- Closes the finger end of a trumpet valve's casing and holds both of the valve's stops. Players unscrew it by hand to oil the valve.
- Datum: the casing's end face. The casing has an 18.2 mm bore and an M20 x 0.5 outside thread for 4 mm, then a 20.5 mm shoulder at 5.5 mm.
- A 5 mm stem passes through and slides 16 mm.
- Upper stop: a felt on the stem rises to the datum plane and must meet a flat face there.
- Lower stop: a second felt, 16 mm across and 2 mm thick, sits on top, its upper face 2.9 mm above the datum. A button lands on it.
- The neighbouring caps are 24.5 mm away, centre to centre.
- Sweat and oil.
- 12,000 a year.

The two stops fix the middle of this cap. Its underside lies on the casing's end face, and the upper felt's floor is 0.9 mm above that, so a web 0.9 mm thick serves both. The recess above is 16.2 mm across and 1.4 mm deep: it locates the felt and leaves 0.6 mm of it proud. The stem's hole is 5.4 mm, so the stem never rubs.

The cap must seat on the casing's end, or the stops would shift. Its skirt therefore ends 0.1 mm short of the shoulder. A relief at the root of the thread lets the tool run out, and 2.5 mm of thread engages, five turns.

I turn it from free-cutting C360 brass and nickel-plate it against sweat. The grip is a knurled band 22.4 mm across, which leaves 2.1 mm between neighbours. The skirt's wall is 0.7 mm outside the thread.

CAD program (CadQuery, mm):

```python
"""Top cap, drawn upside down: z points down into the casing, and the casing's end face, the datum, is at z = -12.5."""

import cadquery as cq

casing_top = -12.5
top_shoulder = -7
top_thread = 20
relief_w = 1.5
relief_over = 0.2
felt_d = 16  # the button's rim lands on it, clear of the cap's metal
stem_d = 5
cap_top = -14.8
cap_recess = 1.4

top_mouth = top_shoulder - 0.1
knurl_count, knurl_depth = 72, 0.2
knurl_r, knurl_z0, knurl_z1 = 11.2, -12, -10
recess_d = felt_d + 0.2
stem_hole = stem_d + 0.4
relief_d = top_thread + relief_over

# A turned piece, with a straight knurl on its widest band.
turned = (
    cq.Workplane("XZ")
    .moveTo(8.3, cap_top)
    .radiusArc((10.7, -12.6), -3.5)
    .lineTo(knurl_r, knurl_z0)
    .lineTo(knurl_r, knurl_z1)
    .lineTo(10.7, -9.4)
    .lineTo(10.7, top_mouth)
    .lineTo(top_thread / 2, top_mouth)
    .lineTo(top_thread / 2, casing_top + relief_w)
    .lineTo(relief_d / 2, casing_top + relief_w)
    .lineTo(relief_d / 2, casing_top)
    .lineTo(stem_hole / 2, casing_top)
    .lineTo(stem_hole / 2, cap_top + cap_recess)
    .lineTo(recess_d / 2, cap_top + cap_recess)
    .lineTo(recess_d / 2, cap_top)
    .close()
    .revolve(360, (0, 0), (0, 1))
)

knurl = (
    cq.Workplane("XY", origin=(0, 0, knurl_z0))
    .polarArray(knurl_r, 0, 360, knurl_count)
    .polygon(4, 2 * knurl_depth)
    .extrude(knurl_z1 - knurl_z0)
)

result = turned.cut(knurl)
```
